Drives the output gear of a steering servo. Heights are from the gear deck, z = 0; distances from this gear's axis.

- Fixed pin: 1.5 mm, hardened, top at z 11.8. Its upper end needs 2 mm of support in a 3.6 mm boss, which may reach down to z 9.8.
- Below: another gear on the same pin, top at z 3.15.
- Driver, 9.0 mm to one side: module 0.4, 10 teeth, 25°, shift +0.3, z 7.5 to 11.0, backlash 0.04.
- Output wheel, 11.0 mm to the other side: module 0.6, 26 teeth, 25°, no shift, z 3.2 to 7.5, backlash 0.06.
- Above that wheel its shaft has a 3.5 mm radius; a bearing housing starts at z 11.4.
- Ratios: 3.5:1 in, 2.6:1 out.
- Stall: 0.21 N·m, 69 N at the output mesh; 163 rpm.
- Greased, damp air, about 60 °C.
- 60,000 a year.

The output mesh sets the material: 69 N on ten small teeth is too much for plain acetal, so this gear is moulded in PA6-GF30.

The pinion is at the bottom and the 35-tooth wheel on top, 0.4 mm above the output wheel that it overlaps. A profile shift of +0.35 thickens the pinion's roots and suits the 11 mm centres.

The boss must reach down to support the pin, so the hub is sunk 1.3 mm, 4.2 mm wide. The bore below is still 6.5 mm long, at 1.54 mm.

A solid wheel 3.1 mm thick would sink as it cools. A ring cored 1.5 mm deep from below leaves a 1.6 mm web and a rim of about 1.2 mm under the teeth.

Both sets of teeth and the bore's pin are in one mould half, which keeps them concentric. Three gates sit in shallow dimples on the wheel's top, clear of the running face in the hub.

The model, in FreeCAD:

```python
"""Third gear."""

import math
import FreeCAD as App
import Part
from FreeCAD import Vector

DRAFT = 0.6
LEAD_IN = 0.3
INSIDE_R = 0.4
STAGE_3 = (0.4, 10, 35, 0.3, -0.3, 25, 0.04)
STAGE_4 = (0.6, 10, 26, 0.35, 0, 25, 0.06)  # its backlash leaves room for two nylon gears to swell
PINION_ADDENDUM = 0.9  # in modules: shortened, so that the shifted teeth keep their tip lands
WHEEL_3 = (7.9, 11.0)
WHEEL_4 = (3.2, 7.5)
GEAR_BORE = 1.54
PIN_BOSS_D = 3.6
HUB_RECESS = 1.3
RECESS_3 = (7.8, 10.4)
RECESS_3_DEPTH = 1.5
DIMPLE_D, DIMPLE_DEPTH, GATES = 1.6, 0.15, 3  # the pin gates' stubs lie in dimples, off the running faces
GATE_3_R = 3.2


def edges_at(shape, z):
    """The edges that lie flat at height z."""
    return [e for e in shape.Edges if abs(e.BoundBox.ZMin - z) < 0.01 and abs(e.BoundBox.ZMax - z) < 0.01]


def spline(points):
    """A smooth edge through the points."""
    curve = Part.BSplineCurve()
    curve.interpolate(points)
    return curve.toShape()


def toothed(module, teeth, shift, pressure_angle, backlash, addendum, phase, z):
    """An involute spur gear's outline at height z, with a tooth's middle at the angle phase."""
    alpha = math.radians(pressure_angle)
    pitch_r = module * teeth / 2
    base_r, tip_r, root_r = pitch_r * math.cos(alpha), pitch_r + module * (addendum + shift), pitch_r - module * (1.25 - shift)
    foot_r = root_r + module / 3  # where the round root meets the flank
    start_r = max(base_r, foot_r)
    half_at_base = (math.pi / 2 + 2 * shift * math.tan(alpha) - backlash / (2 * module)) / teeth + math.tan(alpha) - alpha

    def half(r):
        roll = math.acos(min(base_r / r, 1))
        return math.degrees(half_at_base - math.tan(roll) + roll)

    def at(r, angle):
        return Vector(r * math.cos(math.radians(angle)), r * math.sin(math.radians(angle)), z)

    radii, step, edges = [start_r + (tip_r - start_r) * f for f in (0, 0.1, 0.3, 0.6, 1)], 360 / teeth, []
    foot, tip = half(start_r), half(tip_r)
    for middle in (phase + k * step for k in range(teeth)):
        if foot_r < start_r:
            edges.append(Part.LineSegment(at(foot_r, middle - foot), at(start_r, middle - foot)).toShape())
        edges.append(spline([at(r, middle - half(r)) for r in radii]))
        edges.append(Part.Arc(*(at(tip_r, middle + a) for a in (-tip, 0, tip))).toShape())
        edges.append(spline([at(r, middle + half(r)) for r in reversed(radii)]))
        if foot_r < start_r:
            edges.append(Part.LineSegment(at(start_r, middle + foot), at(foot_r, middle + foot)).toShape())
        edges.append(Part.Arc(at(foot_r, middle + foot), at(root_r, middle + step / 2), at(foot_r, middle + step - foot)).toShape())
    return Part.Face(Part.Wire(edges))


def pinion(stage, z, facing=0):
    """A stage's pinion, with a tooth toward its wheel."""
    module, teeth, _, shift, _, pressure_angle, backlash = stage
    return toothed(module, teeth, shift, pressure_angle, backlash, PINION_ADDENDUM, facing, z)


def wheel(stage, z, facing=180):
    """A stage's wheel, with a gap toward its pinion."""
    module, _, teeth, _, shift, pressure_angle, backlash = stage
    return toothed(module, teeth, shift, pressure_angle, backlash, 1, facing + 180 / teeth, z)


def round_seat(d, depth, lead_in=LEAD_IN):
    """A plain bore that bears all round, open below at z = 0."""
    return Part.makeCylinder(d / 2, depth).fuse(Part.makeCone(d / 2 + lead_in, d / 2, lead_in))


def gate_dimples(radius, z):
    """A ring of dimples in the face at height z."""
    dimples = []
    for k in range(GATES):
        angle = 2 * math.pi * k / GATES
        base = Vector(radius * math.cos(angle), radius * math.sin(angle), z - DIMPLE_DEPTH)
        dimples.append(Part.makeCylinder(DIMPLE_D / 2, 2 * DIMPLE_DEPTH, base))
    return Part.makeCompound(dimples)


bottom, top = WHEEL_4[0], WHEEL_3[1]
gear = wheel(STAGE_3, WHEEL_3[0]).extrude(Vector(0, 0, top - WHEEL_3[0]))

# The recess narrows with its depth on both walls
inner_r, outer_r = RECESS_3[0] / 2, RECESS_3[1] / 2
inset = RECESS_3_DEPTH * math.tan(math.radians(5 * DRAFT))
recess_base = Vector(0, 0, WHEEL_3[0])
recess = Part.makeCone(outer_r, outer_r - inset, RECESS_3_DEPTH, recess_base)
recess = recess.cut(Part.makeCone(inner_r, inner_r + inset, RECESS_3_DEPTH, recess_base))
gear = gear.cut(recess)
gear = gear.makeFillet(INSIDE_R, edges_at(gear, WHEEL_3[0] + RECESS_3_DEPTH))

gear = gear.fuse(pinion(STAGE_4, bottom).extrude(Vector(0, 0, WHEEL_3[0] - bottom)))
# The cover's pin boss reaches down into the hub
gear = gear.cut(Part.makeCylinder(PIN_BOSS_D / 2 + LEAD_IN, HUB_RECESS, Vector(0, 0, top - HUB_RECESS)))
gear = gear.cut(gate_dimples(GATE_3_R, top))
gear = gear.cut(round_seat(GEAR_BORE, top - bottom).translated(Vector(0, 0, bottom)))

result = gear
Part.show(result)
```
